Design the housing that joins a servo motor's two end shields, holds its stator and sheds about 105 W. Measure z rearward from the front face, y up. The shields stand 145 mm apart. Their spigots are 117.96 across in front and 119.96 behind, 6 long, each with an O-ring. M5 screws enter 10.5 deep at (-58, 34) in front and 8 deep at (58, 34) behind, plus three quarter turns of each. The stator, 119.92 across, lies from z 69 to 119, bonded in with epoxy; an M4 screw keys it on top at z 114. Four M8 bolts on a 145 circle pass the corners and need 14 mm clear. On top sit a terminal box 44 wide (z 90 to 144.5 with its gasket, four M3 on a 29.4 square round z 122, each through a bare stop 5.6 across that earths the box), an M4 earth screw at z 103, and a snap-in socket, 6 by 17, at z 134. Peak torque is 14.3 N m. Stay within the 130 square flange. 12,000 a year.

The section can stay the same from end to end, so I extrude it in 6063-T6, saw it to 145 and bore it. A casting this deep would need draft that the bore then removes.

The bore is 118 in front and 120 behind. The 1 mm step at z 69 is the stator's stop. Each mouth has a lead-in so that the O-rings aren't cut.

Grooves 2.8 deep on all four faces add cooling surface. Small flutes fill the middle of the flanks and underside and leave 4 mm of wall. The top has no flutes, and its first groove starts 23.2 from the centre, so the 44 mm box finds a flat face.

The corners are channels for the bolts, with 5.4 mm of metal left to the bore. Tie threads are blind, 12 deep. Shallow spot faces under the earth lug and the box's screws are masked from paint, so that they conduct.

The model, in build123d:

```python
"""Frame. z = 0 is its front face; a name that ends in _AT is measured from the motor's mounting face, 15 in front of that."""

import math
from build123d import *

LEAD_IN = 0.5
PITCH = {3: 0.5, 4: 0.7, 5: 0.8, 6: 1}
DRILL_POINT = 140
SIZE = 130
FRAME_AT, FRAME_LENGTH = 15, 145
FACE_WIDTH, CORNER_FOOT, CHANNEL_R = 85, 50, 4  # finned faces, and where the bolt channels between them turn
GROOVES, GROOVE_WIDTH, GROOVE_DEPTH = (19, 25, 31, 37), 3.6, 2.8
FLUTES, FLUTE_PITCH, FLUTE_D = 8, 4, 2
REEDS, REED_PITCH, REED_D, REED_DEPTH, REED_FROM = 7, 1.5, 1, 0.3, 2.5  # fine lines along the walls of the bolt channels
FRONT_BORE, STATOR_BORE = 118, 120
TIE_SCREW = (58, 34)
TIE_THREAD, TIE_DRILL = 12, 15
WINDOW_AT, WINDOW, WINDOW_R = 149, (6.2, 17.2), 1.6  # for the power socket
STATOR_SCREW_AT = 129
EARTH_AT = 118
EARTH_SPOT_D, SPOT_DEPTH = 16, 0.2  # bare spot faces under the earth lug and the terminal box's stops
POWER_AT = 137
STOP_HOLE_D = 6
MS_HOLES = 29.4
CORE_AT = 84


def quarters(x, y):
    """A point and its three quarter turns."""
    return [(x, y), (-y, x), (-x, -y), (y, -x)]


FRONT_TIES = quarters(-TIE_SCREW[0], TIE_SCREW[1])
REAR_TIES = quarters(*TIE_SCREW)
MS_SCREWS = quarters(MS_HOLES / 2, MS_HOLES / 2)


def on_top(height, z):
    """A plane that looks up, at that height over the axis."""
    return Plane((0, height, z), x_dir=(0, 0, 1), z_dir=(0, 1, 0))


def half_section(points):
    """The (radius, z) outline of a round piece, to be revolved about Z."""
    with BuildSketch(Plane.XZ) as section:
        with BuildLine():
            Polyline(*points, close=True)
        make_face()
    return section.sketch


def point_length(d):
    return d / 2 / math.tan(math.radians(DRILL_POINT / 2))


def tapped_hole(size, thread, drill):
    """A blind tapped hole that goes down from z = 0."""
    core = size - PITCH[size]
    with BuildPart() as hole:
        revolve(half_section([(0, 0), (size / 2, 0), (size / 2, -thread), (core / 2, -thread), (core / 2, -drill), (0, -drill - point_length(core))]), Axis.Z)
    return hole.part


def frame_outline():
    """The square with a channel for a mounting bolt in each corner, shared by the frame and the rear shield."""
    side, face = SIZE / 2, FACE_WIDTH / 2
    corner = [(side, face), (CORNER_FOOT, face), (face, CORNER_FOOT), (face, side)]
    with BuildSketch() as outline:
        Polygon(*[quarters(*p)[k] for k in range(4) for p in corner], align=None)
        fillet([v for v in outline.vertices() if max(abs(v.X), abs(v.Y)) < side - 1], CHANNEL_R)
        fillet([v for v in outline.vertices() if max(abs(v.X), abs(v.Y)) > side - 1], 1)
    return outline.sketch


def frame_section():
    """The extruded profile without its bore: deep grooves on every face, flutes on all but the top, reeded channel walls."""
    with BuildSketch() as section:
        add(frame_outline())
        for angle in (0, 90, 180, 270):
            top = angle == 90
            with Locations(Rot(0, 0, angle) * Pos(SIZE / 2, 0)):
                with Locations([(0, way * y) for y in GROOVES[top:] for way in (1, -1)]):
                    RectangleRounded(2 * GROOVE_DEPTH, GROOVE_WIDTH, 1.2, mode=Mode.SUBTRACT)
                with Locations([(-REED_FROM - k * REED_PITCH, way * (FACE_WIDTH / 2 + REED_D / 2 - REED_DEPTH)) for k in range(REEDS) for way in (1, -1)]):
                    Circle(REED_D / 2, mode=Mode.SUBTRACT)
                if not top:
                    with GridLocations(0, FLUTE_PITCH, 1, FLUTES):
                        Circle(FLUTE_D / 2, mode=Mode.SUBTRACT)
    return section.sketch


front, rear, shoulder = FRONT_BORE / 2, STATOR_BORE / 2, CORE_AT - FRAME_AT
with BuildPart() as frame:
    extrude(frame_section(), FRAME_LENGTH)
    # stepped bore with a lead-in for the O-ring at each end
    revolve(half_section([(0, 0), (front + LEAD_IN, 0), (front, 2 * LEAD_IN), (front, shoulder), (rear, shoulder),
                          (rear, FRAME_LENGTH - 2 * LEAD_IN), (rear + LEAD_IN, FRAME_LENGTH), (0, FRAME_LENGTH)]), Axis.Z, mode=Mode.SUBTRACT)
    tie_hole = tapped_hole(5, TIE_THREAD, TIE_DRILL)
    with Locations([Location((x, y, 0), (180, 0, 0)) for x, y in FRONT_TIES] + [Pos(x, y, FRAME_LENGTH) for x, y in REAR_TIES]):
        add(tie_hole, mode=Mode.SUBTRACT)
    # under the terminal box: its four threads, the socket's window, the threads of the earth and stator screws, and the spot faces
    top = on_top(SIZE / 2, POWER_AT - FRAME_AT)
    with BuildSketch(top):
        with Locations(MS_SCREWS):
            Circle(3 / 2)
        with Locations((WINDOW_AT - POWER_AT, 0)):
            RectangleRounded(*WINDOW, WINDOW_R)
        with Locations((EARTH_AT - POWER_AT, 0), (STATOR_SCREW_AT - POWER_AT, 0)):
            Circle(4 / 2)
    extrude(amount=-10, mode=Mode.SUBTRACT)
    with BuildSketch(top):
        with Locations(MS_SCREWS):
            Circle(STOP_HOLE_D / 2)
        with Locations((EARTH_AT - POWER_AT, 0)):
            Circle(EARTH_SPOT_D / 2)
    extrude(amount=-SPOT_DEPTH, mode=Mode.SUBTRACT)

result = frame.part
```
